The front half of a floor-standing control cabinet: front wall and both sides, with the service door in front. Datum: middle of the front face, floor, in mm.

- Outside width 560. It stands on a deck at z 50 and carries a lid whose underside is at z 923.
- The door is 468 wide, from z 84 to 887, flush with the front. A flat frame 490 wide is fixed behind the opening.
- A recessed channel joins each side to the rear half. It lies against the inside, from 226 behind the front. The visible edge lies 268 behind the front, stepping forward to 245 between z 250 and 722, with slants 15 high.
- Left side, 130 behind the front: three 22 mm controls at z 700, 772 and 840.
- It carries the desk and the operator's lean. No sharp vertical corners.

One sheet of 1.9 mm DC01 wraps round the front, so no seam shows there. All openings are laser-cut flat, then the two corners are rolled to a 35 mm outside radius.

That radius is close to the limit. The door opening is 476 mm wide, 4 mm clear of the door all round, which leaves 42 mm to each side. With 35 mm taken by the bend, 7 mm of flat remains, and the 490 mm frame just fits between the bends.

The side edges overlap the channels by at least 19 mm. Three 22.3 mm holes take the controls. The shell is welded to deck, lid and channels before powder coating.

The model, in OpenSCAD:

```openscad
// Front shell.

$fn = 96;

SHEET = 1.9;
CASE_X = 280;
CASE_Z = 50;
CASE_TOP = 925;
CASE_R = 35;
GROOVE_Y = 286;
GROOVE_HALF = 18;
GROOVE_WIDE = 41;
GROOVE_ZS = [235, 250, 722, 737];
DOOR_X = 234;
DOOR_ZS = [84, 887];
DOOR_GAP = 4;
DOOR_R = 2;
PANEL_HOLE = 22.3;
// on the left side
CONSOLE_STOP = [130, 840];
RESET_BUTTON = [130, 772];
MAIN_SWITCH = [130, 700];
eps = 0.01;

// The plan of the case, rounded at the front corners and square at the rear.
module plan(inset, rear) {
    hull() {
        for (side = [-1, 1])
            translate([side * (CASE_X - CASE_R), CASE_R])
                circle(CASE_R - inset);
        translate([-CASE_X + inset, CASE_R])
            square([2 * (CASE_X - inset), rear - CASE_R]);
    }
}

module bent_sheet() {
    translate([0, 0, CASE_Z])
        linear_extrude(CASE_TOP - SHEET - CASE_Z)
            difference() {
                plan(0, GROOVE_Y);
                plan(SHEET, GROOVE_Y + eps);
            }
}

// The stepped gap that runs down each side between the two shells.
module groove() {
    half = [
        [GROOVE_HALF, 0],
        [GROOVE_HALF, GROOVE_ZS[0]],
        [GROOVE_WIDE, GROOVE_ZS[1]],
        [GROOVE_WIDE, GROOVE_ZS[2]],
        [GROOVE_HALF, GROOVE_ZS[3]],
        [GROOVE_HALF, CASE_TOP]
    ];
    rotate([90, 0, 90])
        linear_extrude(2 * (CASE_X + eps), center = true)
            polygon(concat(
                [for (p = half) [GROOVE_Y + p[0], p[1]]],
                [for (k = [len(half) - 1 : -1 : 0]) [GROOVE_Y - half[k][0], half[k][1]]]
            ));
}

module door_opening() {
    translate([0, SHEET + eps, 0])
        rotate([90, 0, 0])
            linear_extrude(SHEET + 2 * eps)
                offset(r = DOOR_R) offset(delta = -DOOR_R)
                    translate([-DOOR_X - DOOR_GAP, DOOR_ZS[0] - DOOR_GAP])
                        square([2 * (DOOR_X + DOOR_GAP), DOOR_ZS[1] - DOOR_ZS[0] + 2 * DOOR_GAP]);
}

difference() {
    bent_sheet();
    groove();
    door_opening();
    for (p = [CONSOLE_STOP, RESET_BUTTON, MAIN_SWITCH])
        translate([-CASE_X - eps, p[0], p[1]])
            rotate([0, 90, 0])
                cylinder(d = PANEL_HOLE, h = SHEET + 2 * eps);
}
```
